Design the pivot-side upright of an inset glazed door, 714 mm high and 15 mm thick, with 25 mm of frame showing. Measured from its outer edge, face and ends: a plug up to 15.2 x 13 mm in section enters each end with the pivot axis 9.5 mm in and 7.5 mm back, and catches the outer edge with a 4 mm wide barb lying 17 to 21 mm from the end; a 4 mm lever on that axis sticks out at the rear and slides from 20 to 30 mm from the upper end. The pane's sponge edge lies against it 17 mm in, starting 2.5 mm behind the face, and is held by nylon clips, 12 x 2 mm, lying 8.8 to 10.8 mm behind the face at 100 and 280 mm either side of mid-height; a cabinet post stops the open door 21.8 mm in on the face with 920 N, and 40,000 are needed a year, for left and right doors.

The plugs need a hollow end and the pane needs a lip in front of it. One rolled section of 0.8 mm DC01 gives both: a box 17 mm wide and 15 mm deep, with the face running on to 25 mm.

The face's edge is folded back over the foot of the box's inner wall. This lock seam closes the box, so it resists twisting, and makes the lip 2.5 mm thick, which is where the sponge starts. The post also strikes here, on three layers of sheet.

Openings are punched in the flat strip before rolling: four 12.4 x 2.4 mm slots for the clips, a 15 x 5 mm slot at each end for the lever, and a 4.8 mm square window at each end for the barb. Both ends are alike, so the stile is turned over for the opposite hand. It is tacked to the rails from behind and powder coated.

The part in OpenSCAD (millimetres):

```openscad
// Hinge stile: x from the outer edge, y from the face toward the rear, z from mid-height.

$fn = 96;

HEIGHT = 1600;
FLOOR_GAP = 100; // under the body
EDGE = 20; // front edges of top, decks and shelves
SHEET = 0.8;
OPENING = (HEIGHT - FLOOR_GAP - 3 * EDGE) / 2;
SIDES = [-1, 1];
GAP = 3;
DOOR_H = OPENING - 2 * GAP;
BORDER = 25;
REVEAL = 2.5;
BOX = 17; // the box behind the face
DOOR_T = 15;
HEM = 6.5; // the hem that locks it
GLASS = 3;
CHANNEL_LEG = 2;
SQUEEZE = 0.7;
GLASS_Y = REVEAL + CHANNEL_LEG;
CLIP_W = 12;
CLIP_T = 2;
CLIP_Y = GLASS_Y + GLASS + CHANNEL_LEG - SQUEEZE;
STILE_CLIPS = [-280, -100, 100, 280];
SNAP_W = 4;
PLAY = 0.2;
PIVOT_X = 9.5;
STROKE = 10;
LEVER_DEPTH = 21; // below the plug's flange
LEVER_SLOT = 5; // width of its slot in the stile
PLUG_FLANGE = 1;
PLUG_CATCH = 18;
PLUG_RAMP = 4;
eps = 0.01;

// Points of an arc, from angle a to angle b.
function arc(centre, r, a, b) =
    let (n = ceil($fn * abs(b - a) / 360))
    [for (i = [0:n]) let (t = a + (b - a) * i / n) centre + r * [cos(t), sin(t)]];

// Rolled box of stiles and rails, with slots for the glass clips.
// The face's edge is hemmed down on the foot of the inner wall: a lock seam.
module door_section(length, clips) {
    foot = (REVEAL + SHEET) / 2;

    // bent at an inside radius of the sheet's thickness
    inside = SHEET;
    outside = 2 * SHEET;
    foot_bend = [BOX + inside, foot + inside];
    rear_inner = [BOX - outside, DOOR_T - outside];
    rear_outer = [outside, DOOR_T - outside];
    face_outer = [outside, outside];
    hem_bend = [BORDER - REVEAL / 2, REVEAL / 2];

    difference() {
        linear_extrude(length, center = true)
            polygon(concat(
                [[BORDER - 2 * SHEET, foot]],
                arc(foot_bend, inside, 270, 180),
                arc(rear_inner, outside, 0, 90),
                arc(rear_outer, outside, 90, 180),
                arc(face_outer, outside, 180, 270),
                arc(hem_bend, REVEAL / 2, -90, 90),
                [[BORDER - HEM, REVEAL], [BORDER - HEM, REVEAL - SHEET]],
                arc(hem_bend, REVEAL / 2 - SHEET, 90, -90),
                arc(face_outer, inside, 270, 180),
                arc(rear_outer, inside, 180, 90),
                arc(rear_inner, inside, 90, 0),
                arc(foot_bend, outside, 180, 270),
                [[BORDER - 2 * SHEET, foot - SHEET]]
            ));

        for (z = clips)
            translate([BOX, CLIP_Y + (CLIP_T - 2 * PLAY) / 2, z])
                cube([2 * SHEET + 2 * eps, CLIP_T + 2 * PLAY, CLIP_W + 2 * PLAY], center = true);
    }
}

// for the sprung pin's lever, at whichever end is uppermost
module lever_slots() {
    for (s = SIDES)
        translate([PIVOT_X, DOOR_T + eps, s * (DOOR_H / 2 + PLUG_FLANGE - LEVER_DEPTH - STROKE / 2)])
            hull()
                for (z = [-STROKE / 2, STROKE / 2])
                    translate([0, 0, z])
                        rotate([90, 0, 0])
                            cylinder(d = LEVER_SLOT, h = SHEET + 2 * eps);
}

// for the plugs' barbs
module barb_slots() {
    for (s = SIDES)
        translate([0, DOOR_T / 2, s * (DOOR_H / 2 + PLUG_FLANGE - PLUG_CATCH - PLUG_RAMP / 2)])
            cube([2 * SHEET + 2 * eps, SNAP_W + 4 * PLAY, PLUG_RAMP + 4 * PLAY], center = true);
}

difference() {
    door_section(DOOR_H, STILE_CLIPS);
    lever_slots();
    barb_slots();
}
```
